- Holds a round scoring blade on a sliding carriage, and holds up a spring-loaded anvil until the glass is scored.
- Datum: foot of the carriage's right face under the blade's axis, carriage fired; y rearward, z up.
- Blade: 22 mm diameter, 5 mm bore, on the outer side, axis at z 5.55, adjustable by 0.3 up and down.
- Carriage: flat face, y -16 to 24 and z 0 to 9.5, with a 2 mm dowel at y -13.2, z 2.4, and M2 threads at y -13.2, z 6.6 and at y 13.2, z 6. A ledge, top z 3.5, stands out of it from y 18.3 to 24, with a 2.1 radius in its front corner. An M3 set screw pushes up from the ledge at y 21.
- Anvil tab: 3 long, in the plane of the bracket. Relative to the carriage it runs from y 9 to 12 (cocked) to y -5 to -2 (fired). It must ride at z 15.6, and drop only after 8 mm of travel. At that height the anvil's pad is 0.47 above the glass, and the anvil can rise 0.7 more.
- Room: above z 10.5 only between y -11 and 14.5; nothing below z -1.7.
- Load: 1.4 N from the tab.
- 3,000 a year.

Everything here lies in one plane, so it is a flat plate: 2 mm stainless 304, laser cut, with its holes drilled and reamed afterwards and the cam's edge ground.

For height setting it turns on the dowel in a 2.03 hole. The set screw lifts a tail at the rear, 34.2 mm from the dowel; the blade is 13.2 from it, so one turn of 0.5 mm moves the blade 0.19. An M2 screw near the dowel and another in an upright slot at y 13.2 lock it. The slot gives the blade 0.35 up or down; downward, 0.33 can be used before the plate's lower edge reaches z -1.7.

The cam is 13 mm long, from y -0.8 to 12.2, with its top at z 15.6. It covers the tab when cocked and ends 1.2 behind it when fired. Its front has a 0.5 ramp, so the tab leaves over a slope.

The cam turns with the plate, so it stands at z 15.6 only with the blade at mid setting. With the blade 0.3 up, the tab rides up to 0.57 high, within the anvil's 0.7. With the blade 0.3 down, the cocked tab rides 0.5 low and the pad just touches the glass; at the score the tab is at most 0.42 low, and the pad clears by 0.05.

The 5 mm hole for the blade's axle is countersunk on the carriage side, so that the axle's head lies below the face.

CAD program (CadQuery, mm):

```python
"""Blade bracket, drawn lying flat: x here is the brief's y, y is its z, and z runs from the carriage's face out to the blade."""

import cadquery as cq

FOOT_H, BASE_T = 1.5, 2.5
FLOOR = FOOT_H + BASE_T
DECK = 25.5
PAD_T = 1.5
CLAMP_T = 1.5
BED = DECK + CLAMP_T + PAD_T  # the glass lies on the lower pads
SCREW_HOLE = 2.4  # for M2
BLADE_X = 5
ANVIL_DIP = 0.5
ANVIL_LIFT = 1.1
ANVIL_Z = BED - ANVIL_DIP + PAD_T
TAB_REAR = 7
TAB_H = 3
BLADE_D = 22
BLADE_T = 3
BLADE_BORE = 5
SCORE = 0.05
BRACKET_T, GUIDE_H = 2, 8
CAR = cq.Vector(BLADE_X - BLADE_T / 2 - BRACKET_T, 9, FLOOR + GUIDE_H)
CAR_FRONT = -16
CAR_REAR = 24
CAR_H = 9.5
AXLE_Z = BED + SCORE - BLADE_D / 2 - CAR.z
BRACKET_SCREWS = [(-13.2, 6.6), (13.2, 6)]  # the brief's y, z; with the carriage fired, both can be reached from the side
PIVOT = (BRACKET_SCREWS[0][0], 2.4)
PIVOT_D = 2
LEDGE_L = 5.7
TAIL_Z = 4.5
CAM_FRONT, CAM_L, CAM_RAMP = TAB_REAR + 1.2 - CAR.y, 13, 0.5
CAM_Z = ANVIL_Z - TAB_H + ANVIL_LIFT - CAR.z


def prism(corners, height, radius=0):
    """A plate through (x, y) or (x, y, corner radius)."""
    body = cq.Workplane("XY").polyline([c[:2] for c in corners]).close().extrude(height)
    for c in corners:
        if r := c[2] if len(c) > 2 else radius:
            body = body.edges(cq.selectors.NearestToPointSelector((*c[:2], height / 2))).fillet(r)
    return body


def bracket_plate():
    step, cam_rear = CAR_REAR - LEDGE_L - 2.3, CAM_FRONT + CAM_L
    return prism([(CAR_FRONT, -1), (step, -1), (step, TAIL_Z, 0.3), (CAR_REAR, TAIL_Z), (CAR_REAR, TAIL_Z + 3.5), (step, CAR_H - 0.3),
                  (cam_rear, CAR_H - 0.3), (cam_rear, CAM_Z, 0.3), (CAM_FRONT + CAM_RAMP, CAM_Z, 0), (CAM_FRONT, CAM_Z - CAM_RAMP, 0),
                  (CAM_FRONT, CAR_H), (CAR_FRONT, CAR_H)], BRACKET_T, 1)


AXLE_HEAD, PIVOT_HOLE = 0.6, PIVOT_D + 0.03

bracket = (
    bracket_plate()
    .pushPoints([PIVOT]).circle(PIVOT_HOLE / 2).cutBlind(BRACKET_T)
    .pushPoints(BRACKET_SCREWS[:1]).circle(SCREW_HOLE / 2).cutBlind(BRACKET_T)
    .pushPoints(BRACKET_SCREWS[1:]).slot2D(3.4, 2.3, 90).cutBlind(BRACKET_T)  # sets the blade 0.35 up or down
    .faces("<Z").workplane(origin=(0, AXLE_Z, 0))
    .cskHole(BLADE_BORE, BLADE_BORE + 2 * (AXLE_HEAD + 0.3), 90)
)

result = bracket
```
